Behind a robot's dark visor sit a stereo camera, a small display and a depth camera, 145 g together. They need one common mount that keeps them in line. Positions are (sideways, up) in mm from the head's nodding axis at mid-head.

- Carried by: the front edge of a 6 mm frame plate, with M3 threads at (19, -32.5) and (19, 9.5). This edge is 44 mm ahead of the axis.
- Stereo camera: M2.5 threads (±32, 27), socket (-8, 27).
- Display: M2.5 threads (±32, -12), socket (0, -12).
- Depth camera: M2.5 threads (±10, -45), socket (0, -45).
- All sockets face backward and are 7.9 by 4.5 mm.
- The head's shell stays at least 70 mm from the axis.
- The head nods and turns 20° each way.
- 900 heads a year.

The three units screw on from behind and plug in from behind, so a flat plate with holes and windows does the job. With 145 g to carry, 2 mm of 7075-T6 is enough. It is milled in one clamping. Its flat front points the two cameras the same way, but doesn't keep them level with each other: in the 2.9 mm holes each M2.5 screw has 0.2 mm of play each way, so the depth camera, with its screws 20 mm apart, can sit 1.1° askew, and the stereo camera, with 64 mm, 0.4°. The two must be calibrated to each other once their screws are tight, and again whenever one has been loosened.

It is 80 mm wide, to take the display's and the camera's screws at ±32 mm, and 89 mm high. Its lower corners slope in to the narrower depth camera. The lowest edge, 51 mm down and 46 mm ahead, lies 69 mm from the nodding axis and clears the shell.

Each socket has a window of 10.9 by 7 mm, so a plug passes with at least 1.2 mm round it. Two M3 screws hold the plate on the frame's edge, 19 mm off the middle. Even at 3 g the units pull only 4.3 N there, a moment of 0.08 N m.

CAD program (FreeCAD, mm):

```python
"""Face plate."""

import FreeCAD as App
import Part
from FreeCAD import Vector

THREADS = {2.5: 2.9, 3: 3.4}  # clearance hole


def both_sides(*half):
    """Corners of an outline that is symmetric about y = 0, from those of one half."""
    return [*half, *[(-y, z) for y, z in reversed(half)]]


def edges_along_x(shape):
    return [e for e in shape.Edges if e.BoundBox.XLength > FACE_T / 2]


CAMERA_Z = 27
NOD_FACE = 16
FACE_X = 44
FACE_T = 2
FACE_SCREWS = (3, [(NOD_FACE + 3, z) for z in (-32.5, 9.5)])
FACE_UNIT_SCREWS = {name: (2.5, [(-y, z), (y, z)]) for name, y, z in (("Stereo camera", 32, CAMERA_Z), ("Face display", 32, -12), ("Depth camera", 10, -45))}
PLUGS = {"JST GH 5": (7.9, 4.5)}  # mouths of their sockets
UNIT_SOCKETS = {  # in the face by which each unit is screwed on: plug, y, z
    "Stereo camera": [("JST GH 5", -8, CAMERA_Z)], "Face display": [("JST GH 5", 0, -12)], "Depth camera": [("JST GH 5", 0, -45)],
}


def plug_windows(units, x, thick):
    windows = []
    for unit in units:
        for kind, y, z in UNIT_SOCKETS[unit]:
            width = PLUGS[kind][0] + 3
            window = Part.makeBox(thick, width, 7, Vector(x, y - width / 2, z - 3.5))
            windows.append(window.makeFillet(1, edges_along_x(window)))
    return windows


corners = [Vector(FACE_X, y, z) for y, z in both_sides((20, -51), (40, -36), (40, 38))]
plate = Part.Face(Part.makePolygon(corners + corners[:1])).extrude(Vector(FACE_T, 0, 0))
plate = plate.makeFillet(4, [e for e in edges_along_x(plate) if e.CenterOfMass.z < 0])
plate = plate.makeFillet(6, [e for e in edges_along_x(plate) if e.CenterOfMass.z > 37])

tools = plug_windows(FACE_UNIT_SCREWS, FACE_X, FACE_T)
for d, points in (FACE_SCREWS, *FACE_UNIT_SCREWS.values()):
    for y, z in points:
        tools.append(Part.makeCylinder(THREADS[d] / 2, FACE_T, Vector(FACE_X, y, z), Vector(1, 0, 0)))

result = plate.cut(tools)
Part.show(result)
```
